A rolled steel drum has a flat head that carries a large slewing ring. Ribs inside the drum, under the head, keep the ring's seat from dishing.

- Datum: drum axis and underside of the head. The shell's inner face is at 440 mm radius.
- The ring's screws are at 428 mm radius, every 15° from 0°. The ribs stand at 38° and 52° in each quarter.
- The shell has windows within 24° of 0°, 90°, 180° and 270°. Their top edges are 155 mm below the head.
- A motor's end reaches out to 388 mm radius, between 39 and 111 mm below the head.
- Load: about 4 kN down at the screw radius for each rib.
- Indoors; forty a year.

Stiffness matters here, not strength. The 4 kN acts only 12 mm inside the shell, so it bends the rib with about 50 N·m, or 1 MPa at its root.

I use 10 mm S235 plate, laser cut and welded to head and shell. The rib is 160 mm deep, so it reaches just below the window tops and hands its load to the solid wall between two windows. Along the head it runs 50 mm inward, well past the screw circle.

From a 10 mm flat at the inner tip, the edge slopes back to a 10 mm flat at the bottom. The slope is needed: halfway down the motor's end, the rib has drawn back to about 407 mm radius, which leaves 19 mm. The blunt tips give the welds something to end on.

The part in build123d (millimetres):

```python
"""Drum rib. The origin is its square corner, where shell and head meet; x runs inward to the drum axis and y down from the head."""

from build123d import *

DRUM_RIB = (50, 160, 10)


def outline(points, on=Plane.XY):
    """A polygon; a third number rounds that corner."""
    flat = [p[:2] for p in points]
    clockwise = sum(a[0] * b[1] - a[1] * b[0] for a, b in zip(flat, flat[1:] + flat[:1])) < 0
    with BuildSketch(on) as sketch:
        Polygon(*(flat[::-1] if clockwise else flat), align=None)
        for x, y, radius in (p for p in points if len(p) == 3):
            fillet(sketch.vertices().sort_by_distance((x, y, 0))[0], radius)
    return sketch.sketch


size = DRUM_RIB
toe = 10
top = 10

length, height, t = size
with BuildPart() as part:
    extrude(outline([(0, 0), (length, 0), (length, toe), (top, height), (0, height)]), t)

result = part.part
```
